A toothed belt runs in an open room in the side of a robot's wrist fork, and needs a cover. X runs forward from the swing axis, and the fork's side face is the datum.
- The face reaches from x = −68 to 201 mm and is 132 mm high; its rear corners have a 50 mm radius.
- Eight M6 threads, 13 mm deep: at x = −45, 45, 115 and 178, and 45, 56, 56 and 46 mm above and below the axis.
- The belt room is 86 mm wide, and 106 mm across round the swing axis. Two shaft ends turn in it, only 0.5 mm below the face.
- The wrist works among steel wheels and may be knocked.
- It is taken off to set the belt, and to reach a 6 mm hole in the face at x = −60 mm, level with the axis, through which a pin sets the swing to zero.
- 40 a year.

Shafts turn 0.5 mm behind this cover, so it must not be dented or bowed inward. A thin folded lid would bring it further from the shafts, but it would stand out at the side and give way to a knock. I use a flat plate of 6061-T6, 6 mm thick, which is stiff across the room, even where this is 106 mm wide, and stays flat because it is only cut, not bent.

Its outline follows the fork's face, 269 × 132 mm with 50 mm rear corners, so no edge stands out to catch a wheel. Laser cutting makes outline and holes in one go. The eight 6.6 mm holes let button-head M6 screws pull the plate down all round.

The part in build123d (millimetres):

```python
"""Cheek cover."""

from build123d import *

CLEARANCE = {3: 3.4, 4: 4.5, 5: 5.5, 6: 6.6, 8: 9, 10: 11, 12: 13.5, 16: 17.5, 20: 22}  # ISO 273
COUNTERBORE = {4: 8, 5: 10, 6: 11, 8: 15, 10: 18, 12: 20, 16: 26}
FORK_FRONT = 201
RIGHT_CHEEK_H = 132
RIGHT_CHEEK_R = 50
CHEEK_COVER_T = 6
HERE = Location()


def up(z):
    return Pos(0, 0, z)


def lifted(places, height):
    return [place * up(height) for place in places]


CHEEK_HOLES = [Pos(x, s * z) for x, z in ((-45, 45), (45, 56), (115, 56), (178, 46)) for s in (-1, 1)]
CUT = Mode.SUBTRACT
ON_FACE = (Align.CENTER, Align.CENTER, Align.MIN)


def rod(d, z0, z1, places=(HERE,), mode=Mode.ADD):
    with Locations(*lifted(places, min(z0, z1))):
        Cylinder(d / 2, abs(z1 - z0), align=ON_FACE, mode=mode)


def cleared(places, d, grip, sunk=0):
    """Screw holes from the joint face up through the grip, and a counterbore above it."""
    rod(CLEARANCE[d], 0, grip, places, CUT)
    if sunk:
        rod(COUNTERBORE[d], grip, grip + sunk, places, CUT)


def cheek_sketch(plane):
    with BuildSketch(plane) as outline:
        with Locations((FORK_FRONT, 0)):
            Rectangle(FORK_FRONT + RIGHT_CHEEK_H / 2 + 2, RIGHT_CHEEK_H, align=(Align.MAX, Align.CENTER))
        fillet(outline.vertices().group_by(Axis.X)[0], RIGHT_CHEEK_R)
    return outline.sketch


with BuildPart() as cover:
    extrude(cheek_sketch(Plane.XY), amount=CHEEK_COVER_T)
    cleared(CHEEK_HOLES, 6, CHEEK_COVER_T)

result = cover.part
```
